Design one cover that shuts either side of an electrical cabinet and lets its cooling air out. A fan in the cabinet's front blows in 20 m³/h, which leaves through both sides. Fingers must not reach the 200 V gear inside.

All positions are from the middle of the frame's side, which is 650 mm wide and 446 mm high, of 28.6 mm square tube with 4 mm corners. M5 threads lie 307.7 mm to the left and right at heights of -208.7, 0 and +208.7 mm, and on the centre line at -208.7 and +208.7 mm.

Two anchor lugs stick out 61 mm from the lower rail, 225 mm either side of the middle. Each is 66.7 mm wide and reaches from the frame's underside, at -223 mm, up to -194.4 mm. The cover is pushed on straight from outside, past the lugs.

It carries only itself. The room is dry, but floors are washed. 24 a year.

A flat blank of DC01 steel, 638 x 434 x 1.52 mm, is laser-cut and powder coated. It needs no bends, since tube backs it all round, except at the top of the lugs' cut-outs. The edges stay 6 mm inside the frame's outline, clear of the tubes' 4 mm corners.

Warm air gathers at the top, so the vents are there: two columns of six slots, from 110 to 180 mm above the middle. Each slot is 80 x 5 mm, too narrow for a finger. Twelve of them open about 4,700 mm². Through two covers, 20 m³/h then flows at 0.0056 / 0.0094 = 0.6 m/s, which hardly loads the fan. Webs of 9 mm remain between the rows.

The lugs start lower than the cover's edge, so their cut-outs are notches open at the bottom. At 76.7 mm wide and 28.6 mm high they leave 5 mm at each side of a lug and 6 mm above it. The rail ends level with the lug's top, so the upper gap opens into the cabinet. It is too narrow for a finger, and the lug below it shields it from most splashes off the floor.

Eight 5.5 mm holes take the M5 screws. All cut-outs are symmetrical about the centre line, so left and right are the same piece.

The cover's coat insulates it from the frame, and without an earth connection of its own a loose 200 V wire could make it live. Before it is coated, an M4 x 12 stainless stud is therefore welded on its inner face, 60 mm right of the centre line as seen from outside and 140 mm below the middle, on both covers alike. The stud is kept free of paint, and a 4 mm² strap joins it to the earthed frame.

The model, in CadQuery:

```python
"""Side cover."""

import cadquery as cq

SKIN = 1.52
CLEAR = {3: 3.4, 4: 4.5, 5: 5.5, 6: 6.6, 8: 9}  # clearance holes
SIDES = (-1, 1)
DEPTH = 650
BASE_Z = 190
RAIL_Z = 636
TUBE = 28.575
POST_Y = (DEPTH - TUBE) / 2
UPPER_Z = RAIL_Z - TUBE / 2
CABINET_Z = (BASE_Z + RAIL_Z) / 2
TAB_W = 66.675
TAB_Y = 225
COVER_INSET, COVER_R = 6, 4
COVER_H = RAIL_Z - BASE_Z - 2 * COVER_INSET
COVER_ROW = UPPER_Z - CABINET_Z
SIDE_SCREW_IN = 3
VENT_L, VENT_W, VENT_PITCH, VENT_ROWS, VENT_RISE = 80, 5, 14, 6, 110  # in the side covers
STUD_D, STUD_L, STUD_FLANGE = 4, 12, (5.5, 0.8)  # M4 weld stud for the earth strap, kept free of paint
EARTH_AT = (60, -140)  # its place on the inner face


def plate(w, d, t, r, middle=(0, 0)):
    return (
        cq.Workplane("XY", origin=(*middle, 0))
        .box(w, d, t, centered=(True, True, False))
        .edges("|Z")
        .fillet(r)
    )


SIDE_COVER_SCREWS = [(s * (POST_Y - SIDE_SCREW_IN), k * COVER_ROW) for s in SIDES for k in (-1, 0, 1)] + [(0, s * COVER_ROW) for s in SIDES]
VENTS = [(s * (VENT_L + VENT_PITCH) / 2, VENT_RISE + k * VENT_PITCH) for s in SIDES for k in range(VENT_ROWS)]

cover = plate(DEPTH - 2 * COVER_INSET, COVER_H, SKIN, COVER_R)
for s in SIDES:
    cover = cover.cut(plate(TAB_W + 10, 2 * TUBE, SKIN, COVER_R, (s * TAB_Y, -COVER_H / 2)))

result = (
    cover
    .pushPoints(VENTS)
    .slot2D(VENT_L, VENT_W)
    .cutThruAll()
    .pushPoints(SIDE_COVER_SCREWS)
    .circle(CLEAR[5] / 2)
    .cutThruAll()
    .pushPoints([EARTH_AT])
    .circle(STUD_FLANGE[0] / 2)
    .extrude(-STUD_FLANGE[1])
    .pushPoints([EARTH_AT])
    .circle(STUD_D / 2)
    .extrude(-STUD_L)
)
```
